An earthed copper foil between a transformer's windings stops supply spikes from passing to the load. This part connects that foil to the core's lower clamp.

In normal use it carries almost nothing. A 10 kV spike rising in 1.2 µs drives about 20 A through it, from 2.4 nF between foil and outer winding.

All positions are in mm, forward and up from the leg's axis at mid-height. The foil's front face is at 106.5 and its lower edge at -106. Insulation 1.5 thick and the 600 V winding are wound over the joint, so a thick or sharp part would damage them. The coil ends at -114. The clamp's flange has its top at -199 and its front edge at 126, with an M6 thread at 116 under a washer of 14 diameter. Copper bars stand 14.5 to either side of the centreline. Resin later fills the space. 900 a year.

The joint lies under high-voltage insulation, so the tail should be as thin as it can be and still handle well. It is cut by laser from 0.5 copper sheet, brushed at the edges so that they don't cut the paper, and folded to an L.

At 14 wide it has 7 mm², and the spike's 20 A is 20/7 = 3 A/mm² for a moment. That width matches the washer and leaves 7.5 to the bars on each side.

The upright part laps the foil by 20, from -106 to -86, which gives 20 x 14 = 280 mm² to braze. It then drops out of the coil to the clamp's flange.

The foot lies flat on the flange with a 6.6 hole for the M6 bolt at 116. It ends at 126, level with the flange's edge, and its corners are rounded. The bend has an inner radius of 1, so the washer sits on flat metal.

The model, in build123d:

```python
"""Shield tail."""

from build123d import *

SHEET = 2
BEND_R = 2
CASE_H = 450
FOOT_H = 80
MID_Z = FOOT_H + CASE_H / 2
LEG_W = 85
STACK = 150
WINDOW_H = 240
CORE_H = WINDOW_H + 2 * LEG_W
ANGLE_T = 6
LINER_T = 1
HEEL_X = STACK / 2 + LINER_T  # of a yoke clamp, from the core's middle
LOWER_CLAMP_Z = MID_Z - CORE_H / 2
PAD_T, END_MARGIN = 6, 8
TUBE_H = WINDOW_H - 2 * PAD_T
WINDING_H = TUBE_H - 2 * END_MARGIN
WEDGE_T = 2
FORMER_T = 2
SECONDARY_T = 19.5
BARRIER_T = 1.5
SHIELD_T = 0.5
BAR_T = 3
TAIL_W, TAIL_T = 14, 0.5  # shield tails
LEAD_LAP = 20
SECONDARY_AT = WEDGE_T + FORMER_T
INNER_BARRIER_AT = SECONDARY_AT + SECONDARY_T
SHIELD_AT = INNER_BARRIER_AT + BARRIER_T
OUTER_BARRIER_AT = SHIELD_AT + SHIELD_T
SHIELD_BULGE = 2 * BAR_T
TAIL_X = STACK / 2 + OUTER_BARRIER_AT + SHIELD_BULGE + TAIL_T / 2
TAIL_BOLT_X = HEEL_X + 40
FLAG_EDGE = 10
FLAG_R = 3
CLEARANCE = {6: 6.6, 8: 9, 10: 11}


def folded(points, t=SHEET, r=BEND_R):
    """The section of a sheet t thick, bent at radius r, whose middle runs through points."""
    with BuildSketch() as section:
        with BuildLine():
            FilletPolyline(*points, radius=r + t / 2)
        trace(line_width=t)
    return section.sketch


z = LOWER_CLAMP_Z + ANGLE_T + TAIL_T / 2 - MID_Z
with BuildPart() as tail:
    section = folded([(TAIL_X, LEAD_LAP - WINDING_H / 2), (TAIL_X, z), (TAIL_BOLT_X + FLAG_EDGE, z)], TAIL_T, 2 * TAIL_T)
    extrude(Plane.XZ * section, TAIL_W / 2, both=True)
    fillet(tail.edges().filter_by(Axis.Z).group_by(Axis.X)[-1], FLAG_R)
    with Locations((TAIL_BOLT_X, 0, z)):
        Hole(CLEARANCE[6] / 2)

result = tail.part
```
